Background: the riders of a planting machine sit on pan seats behind its tracks. Each seat is carried by a sloping arm, and this part stands between the arm and the seat's mounting plate.

- The arm is a steel box tube 40 mm wide. Its flat top rises rearward at 6 degrees.
- The mounting plate is horizontal, 8 mm steel, and centred over this part.
- On the centre line, the plate's underside is 106 mm above the arm's top.
- The rider weighs 1,000 N and may lean until the weight acts 150 mm off centre, in any direction.
- It works outdoors and is painted with the frame.
- Two per machine, 120 a year.

A leaning rider puts 1,000 × 0.15 = 150 N m into the post, from any side, so a square tube suits it better than a flat or an angle. I take 40 × 40 × 2.5 in S235. Its section modulus is about 4,200 mm³, so bending gives 36 MPa square to a wall and about 48 toward a corner, and the weight itself adds 3.

At 40 mm it is as wide as the arm, so its side walls stand directly over the arm's side walls and the load does not dent the arm's top.

The saw does all the forming. The lower end is cut at 6 degrees to match the slope, the upper end square for the level plate, with 106 mm between them on the axis. Both ends are then welded. The front and rear walls meet the arm's flat top, but the side walls stand over its edges, which are rounded to 3.75 mm. That leaves a groove along each side, from 0.2 mm at the wall's inner face to 3.75 mm at its outer one. The weld must fill it, because the load passes there from wall to wall.

The part in CadQuery (millimetres):

```python
"""Seat post."""

import math
import cadquery as cq


def tan(angle):
    return math.tan(math.radians(angle))


POST = (40, 40, 2.5)
SEAT_RISE = 6
SEAT_POST = 106

length = SEAT_POST

w, h, wall = POST
bore = (
    cq.Workplane("XY", origin=(0, 0, -w))
    .rect(w - 2 * wall, h - 2 * wall)
    .extrude(length + 2 * w)
    .edges("|Z")
    .fillet(0.5 * wall)
)
tube = (
    cq.Workplane("XY", origin=(0, 0, -w))
    .rect(w, h)
    .extrude(length + 2 * w)
    .edges("|Z")
    .fillet(1.5 * wall)
    .cut(bore)
)

# Side view of the post: mitred at the foot, square at the top
profile = (
    cq.Workplane("XZ")
    .polyline([
        (-w, -w * tan(SEAT_RISE)),
        (w, w * tan(SEAT_RISE)),
        (w, length),
        (-w, length),
    ])
    .close()
    .extrude(h, both=True)
)

result = tube.intersect(profile)
```
